A wire saw's roller is clamped between two conical spindle noses. This part runs through the roller and pulls the noses together.

- Distances are from the roller's middle. On the drive side, the nose ends in a flat face at 156 mm with an M20 thread 40 mm deep.
- On the other side, the spindle has a 25 mm hole right through and ends at 392 mm. A self-locking M24 flange nut, 32 mm high, bears there. A cap closes over it, with its floor at 440 mm.
- To change a roller, the part is unscrewed and drawn out through the 25 mm hole. Only its outer end can be reached with a tool.
- The wires press 8.3 kN on the roller, half on each cone. With a taper of 1:2.5, this pushes each nose outward with 4.15 x 0.2 = 0.83 kN.
- It turns with the roller at up to 2,460 rpm, sheltered from coolant.
- 120 a year.

Everything must pass a 25 mm hole, so the bar is 24 mm thick from end to end, with an M20 stud of 36 mm at the inner end. The step from 24 to 20 mm is the shoulder that stops against the drive nose.

From there it is 593 mm long and ends 3 mm short of the cap. The M24 thread covers the last 56 mm. It starts 11 mm before the nut's seat, so the nut can always pull tight. A 12 mm hexagon socket in the end turns the bar in and out and holds it while the nut is tightened; it lies beyond the nut's steel threads and does not weaken them.

The bar is turned from 42CrMo4 and blackened. Its weakest loaded section is the 16.4 mm relief behind the stud, 211 mm². The 0.83 kN give 4 MPa there, and tightening to 20 kN would give 95 MPa.

Taken as pinned at both ends, it first whirls at about 160 Hz; the roller turns at 41 Hz.

CAD program (OpenSCAD, mm):

```openscad
// Draw bar. A tie rod: its M20 stud screws into the spindle up to the shoulder at z = 0; the M24 at its far end has a hexagon socket.

$fn = 96;

PILOT_TIP = 156;
CAP_END = 445;
BAR_D = 24;
BAR_STUD = 20;
BAR_STUD_L = 36;
BAR_KEY = 12;
BEVEL = 2;

DRAW_BAR = PILOT_TIP + CAP_END - 8;
BAR_RELIEF = 5;
BAR_RELIEF_D = BAR_STUD - 3.6;
BAR_PILOT_D = BAR_KEY + 0.3;
BAR_PILOT_L = BAR_KEY + 4;

eps = 0.01;

module hexagon(flats, height) {
    cylinder(d = 2 * flats / sqrt(3), h = height, $fn = 6);
}

module bar_body() {
    rotate_extrude()
        polygon([
            [0, -BAR_STUD_L],
            [BAR_STUD / 2 - BEVEL, -BAR_STUD_L],
            [BAR_STUD / 2, -BAR_STUD_L + BEVEL],
            [BAR_STUD / 2, -BAR_RELIEF],
            [BAR_RELIEF_D / 2, -BAR_RELIEF],
            [BAR_RELIEF_D / 2, 0],
            [BAR_D / 2, 0],
            [BAR_D / 2, DRAW_BAR - BEVEL],
            [BAR_D / 2 - BEVEL, DRAW_BAR],
            [0, DRAW_BAR]
        ]);
}

difference() {
    bar_body();
    translate([0, 0, DRAW_BAR - BAR_PILOT_L])
        cylinder(d = BAR_PILOT_D, h = BAR_PILOT_L + eps);
    translate([0, 0, DRAW_BAR - BAR_KEY])
        hexagon(BAR_KEY, BAR_KEY + eps);
}
```
